A 7 U card subrack of 8 kg needs its left side, which also fixes it to the rack, 60 a year. From the point midway between the uprights, in their front plane and at the subrack's mid-height, the upright starts 225.5 mm to the left and takes M6 screws at 232.55 mm, ±117.5 mm high, under a panel line that ends at 241.3 mm; the card decks end at 207.3 mm and take M4 screws 29.8 and 145.8 mm back at ±136 mm, a crossbar takes one 170.5 mm back at 6 mm, and a rear cover takes 2.9 mm screws 196 mm back at 0 and ±130 mm. A 10 mm wide handle with M4 threads 102 mm apart is screwed on from behind, and pulling a stuck card out loads the subrack with 90 N.

One folded piece can be both side plate and rack ear, which saves a joint in the load path. I make it of 2.5 mm aluminium, laser cut with one bend, because it is seen from the front and the subrack is lifted by hand.

The ear is 34 mm wide. If it takes half of a 90 N pull, the bend sees about 45 × 24 / (310 × 2.5² / 6) = 3 MPa. Slots of 10.3 x 6.8 mm allow for the uprights' spacing.

The side plate runs 204 mm back, 8 mm past the last screws, and is 310.35 mm high, 0.8 mm less than seven units.

The handle's holes stand 221 mm from the centre. Its 7 mm screw heads must fit behind the ear, between the side plate's outer face at 209.8 and the upright at 225.5. There they clear the upright by 1 mm.

CAD program (FreeCAD, mm):

```python
"""Left cheek."""

import math

import FreeCAD as App
import Part
from FreeCAD import Vector

U = 44.45
PANEL_W = 482.6
PANEL_GAP = 0.8
HOLE_X = 465.1 / 2
HOLE_STEP = 15.875
RACK_SLOT = (10.3, 6.8)
BAYS = {  # lowest unit, units high, height of the rack screws above and below the middle
    "distribution": (32, 4, 50.8), "subrack": (25, 7, 3 * U - HOLE_STEP), "fans": (24, 1, HOLE_STEP), "supply": (22, 2, 38.1),
    "upper blank": (21, 1, 0), "vent": (20, 1, HOLE_STEP), "middle blank": (19, 1, 0), "interlock": (18, 1, HOLE_STEP),
    "adapter": (14, 4, 50.8), "generator": (7, 4, 50.8), "cover": (5, 2, 38.1), "transformer": (1, 4, 50.8), "lower blank": (0, 1, 0),
    "mains": (20, 4, 50.8), "rear cover": (2, 3, U - HOLE_STEP), "entry": (0, 2, 38.1)}
CLEAR = {2.9: 3.2, 3: 3.4, 4: 4.5, 5: 5.5, 6: 6.6, 10: 11, 12: 13.5}
COVER_SCREW = 10
HANDLE_X = 221
HANDLE_HOLES = 51
FACE_T, MODULE_PITCH, MODULE_GAP = 2.5, 69, 0.6
SUBRACK_H, SUBRACK_X, SUBRACK_DEPTH, SUBRACK_HANDLE_Y = 7 * U - PANEL_GAP, 3 * MODULE_PITCH + MODULE_GAP / 2, 204, -89
DECK_L = 175.5
DECK_SCREW_Y = 136
DECK_SCREW_SPAN = 116
BACK_BAR = 10
BACK_BAR_Y = 6
BACK_Z = -186
BACK_SCREW_PITCH = 130

XY = App.Rotation()
YZ = App.Rotation(Vector(1, 1, 1), 120)  # x along y, y along z, normal along x


def angle_section(width, x, depth, t, y):
    """Section of a bent sheet at y, from the ear's end at width to the wall at x; the bend has an inside radius of t."""
    def point(px, pz):
        return Vector(px, y, pz)

    def bend(r):
        return point(x + 2 * t - r * math.sqrt(0.5), -t + r * math.sqrt(0.5))

    outer = [point(x + 2 * t, t), point(x, -t)]
    inner = [point(x + t, -t), point(x + 2 * t, 0)]
    ends = [point(x, -depth), point(x + t, -depth), point(width, 0), point(width, t)]
    return Part.Face(Part.Wire([
        Part.makeLine(ends[3], outer[0]),
        Part.Arc(outer[0], bend(2 * t), outer[1]).toShape(),
        Part.makeLine(outer[1], ends[0]),
        Part.makeLine(ends[0], ends[1]),
        Part.makeLine(ends[1], inner[0]),
        Part.Arc(inner[0], bend(t), inner[1]).toShape(),
        Part.makeLine(inner[1], ends[2]),
        Part.makeLine(ends[2], ends[3])]))


def slot(x, y, length, width, height):
    """Slot along x, centred on the point, from z = 0 up."""
    r = width / 2
    a = length / 2 - r
    p = [Vector(x - a, y - r, 0), Vector(x + a, y - r, 0), Vector(x + a, y + r, 0), Vector(x - a, y + r, 0)]
    outline = Part.Wire([
        Part.makeLine(p[0], p[1]),
        Part.Arc(p[1], Vector(x + a + r, y, 0), p[2]).toShape(),
        Part.makeLine(p[2], p[3]),
        Part.Arc(p[3], Vector(x - a - r, y, 0), p[0]).toShape()])
    return Part.Face(outline).extrude(Vector(0, 0, height))


def pierce(shape, points, d, plane=XY, depth=1000):
    """Round holes, so deep to both sides of the plane."""
    normal = plane.multVec(Vector(0, 0, 1))
    return shape.cut([Part.makeCylinder(d / 2, 2 * depth, plane.multVec(Vector(x, y, -depth)), normal) for x, y in points])


def corners(w, h, x=0, y=0):
    return [(x + i * w / 2, y + j * h / 2) for i in (-1, 1) for j in (-1, 1)]


def row(count, pitch):
    return [(k - (count - 1) / 2) * pitch for k in range(count)]


def rack_screws(bay):
    return [(x, y) for x in (-HOLE_X, HOLE_X) for y in sorted({-BAYS[bay][2], BAYS[bay][2]})]


def handle_holes(y):
    return corners(2 * HANDLE_X, 2 * HANDLE_HOLES, 0, y)


DECK_SCREWS = corners(2 * DECK_SCREW_Y, DECK_SCREW_SPAN, 0, -DECK_L / 2)
BACK_BAR_Z = BACK_BAR / 2 - DECK_L
BACK_SCREWS = [(y, BACK_Z - COVER_SCREW) for y in row(3, BACK_SCREW_PITCH)]


def make_right_cheek():
    """Side plate of the subrack, with its rack ear."""
    section = angle_section(PANEL_W / 2, SUBRACK_X, SUBRACK_DEPTH, FACE_T, -SUBRACK_H / 2)
    cheek = section.extrude(Vector(0, SUBRACK_H, 0))
    cheek = cheek.cut([slot(x, y, *RACK_SLOT, FACE_T) for x, y in rack_screws("subrack")])
    cheek = pierce(cheek, handle_holes(SUBRACK_HANDLE_Y), CLEAR[4])
    cheek = pierce(cheek, [*DECK_SCREWS, (BACK_BAR_Y, BACK_BAR_Z)], CLEAR[4], YZ)
    return pierce(cheek, BACK_SCREWS, CLEAR[2.9], YZ)


result = make_right_cheek().mirror(Vector(0, 0, 0), Vector(1, 0, 0))
Part.show(result)
```
